Each of a gripper's two cranks rocks through 35° on a fixed sleeve; we need 1,000 sleeves a year. The sleeve also ties the two housing halves together and clamps the guide keys. Heights are from mid-length, the same both ways.

- Two bronze bushes, bore 12.00 mm, between 0.5 and 7.0 mm.
- A guide key with a 10.2 mm hole, from 9.5 to 17.5 mm, to be clamped against the housing.
- A housing seat, 10 mm H7, from 17.5 to 20.1 mm.
- An M6 × 12 screw from outside, its head bearing at 24.1 mm, tightened to about 4 kN.

When a finger jams, the crank pushes sideways with 1.8 kN. The pivot gets fresh grease only at services. The sleeve is dropped in blind through the bushes.

A hard journal on a tough core suits rocking in bronze under knocks, so the sleeve is 16MnCr5, turned, case hardened on the journal and ground all along.

The journal is 11.97 mm, 0.03 under the bushes. It ends at ±9.5 mm in shoulders that press on the keys. The ends continue at 9.97 mm through the keys into the housing seats, and stop at 19.8 mm, 0.3 short of the seat's floor, so the screw's pull goes into the keys.

Behind each shoulder a groove 1 mm wide and 9.5 mm across lets the wheel grind shoulder and end cleanly. It is the weakest place: a jam bends it at about 115 MPa, and the screw adds about 95 MPa of tension, which the core carries.

A 5 mm hole goes right through, tapped M6 for 10 mm from each end; the screws reach 7.7 mm in. Small chamfers guide the sleeve into the bushes.

CAD program (build123d, mm):

```python
"""Pivot sleeve."""

from collections import namedtuple
from math import radians, tan
from build123d import *

DRILL_POINT = 140
EDGE = 0.3
Tapped = namedtuple("Tapped", "d pitch depth drill drilled mouth point", defaults=[DRILL_POINT])
KEY_T = 8
KEY_TOP = 17.5
KEY_FACE = KEY_TOP - KEY_T
RUN_PLAY = 0.03
JOURNAL_D = 12 - RUN_PLAY
SEAT_D = 10
SLEEVE_L, SLEEVE_RELIEF_W, SLEEVE_RELIEF_D = 39.6, 1, 9.5
SLEEVE_TAP = Tapped(6, 1, 10, 5, SLEEVE_L / 2, 6.6)


def revolved(*outline):
    """A solid of revolution about z, from (radius, z) corners."""
    with BuildPart() as body:
        with BuildSketch(Plane.XZ):
            Polygon(*outline, align=None)
        revolve(axis=Axis.Z)
    return body.part


def blind(hole):
    """The room of a tapped or reamed hole that goes down from z = 0."""
    r, core = hole.d / 2, hole.drill / 2
    return revolved((0, 0), (hole.mouth / 2, 0), (r, r - hole.mouth / 2), (r, -hole.depth), (core, -hole.depth),
                    (core, -hole.drilled), (0, -hole.drilled - core * tan(radians(90 - hole.point / 2))))


journal, end, relief = JOURNAL_D / 2, (SEAT_D - RUN_PLAY) / 2, SLEEVE_RELIEF_D / 2
top = SLEEVE_L / 2
with BuildPart() as sleeve:
    add(revolved((0, 0), (journal, 0), (journal, KEY_FACE - EDGE), (journal - EDGE, KEY_FACE), (relief, KEY_FACE),
                 (relief, KEY_FACE + SLEEVE_RELIEF_W), (end, KEY_FACE + SLEEVE_RELIEF_W), (end, top - EDGE), (end - EDGE, top), (0, top)))
    with Locations((0, 0, top)):
        add(blind(SLEEVE_TAP), mode=Mode.SUBTRACT)
    mirror(about=Plane.XY)

result = sleeve.part
```
